- The rotating outer ring of a small brushless motor. It holds 14 magnets and closes their magnetic circuit.
- Heights are from the motor's mounting face.
- Magnets: outer faces at radius 12.4 mm, standing from 6 to 11, each spanning 21° and weighing 0.2 g. Their field is about 1.1 T.
- A cap enters the ring's top with a 24.86 h7 spigot, 1.4 mm long above the magnets. Its shoulder, 27 mm across, rests on the ring at 12.4.
- The still motor base below ends at 3.6.
- Speed is up to 25,500 rpm. Low weight far from the axis helps the craft respond.
- 8,000 a year for a racing quadcopter.

The ring must be magnetic, so aluminium is out. Plain C45 steel carries the flux, and a black finish protects it.

The bore is 24.8 H7 for both magnets and spigot, and the outside matches the cap at 27. That leaves a wall of 1.1 mm.

Half of each magnet's flux returns through the wall. About 2.2 x 5 = 11 mm² of magnet feeds 1.1 x 8.2 = 9 mm² of steel, so 1.1 T becomes about 1.3 T on average. It's higher beside the magnets, which is why the ring is 8.2 mm tall and not just 5. Its lower edge, at 4.2, clears the base by 0.6 mm.

Spin presses the magnets outward into the ring, so their glue isn't pulled. The steel's own hoop stress is ρv² = 7850 x 34.6² = 9 MPa, which is small.

Turning from tube wastes little, and one chucking keeps bore and outside concentric for balance.

The model, in FreeCAD:

```python
"""Flux ring."""

import FreeCAD as App
import Part
from FreeCAD import Vector

STATOR_D = 22
AIR_GAP = 0.2
MAGNET_T = 1.2
BELL_D, RING_Z, RING_TOP = 27, 4.2, 12.4
RING_BORE = STATOR_D + 2 * (AIR_GAP + MAGNET_T)
LEAD_IN = 0.3

base = Vector(0, 0, RING_Z)
ring = Part.makeCylinder(BELL_D / 2, RING_TOP - RING_Z, base)
ring = ring.cut(Part.makeCylinder(RING_BORE / 2, RING_TOP - RING_Z, base))
top_edges = [e for e in ring.Edges if e.CenterOfMass.z > RING_TOP - 0.01]
ring = ring.makeChamfer(LEAD_IN / 2, top_edges)

result = ring
Part.show(result)
```
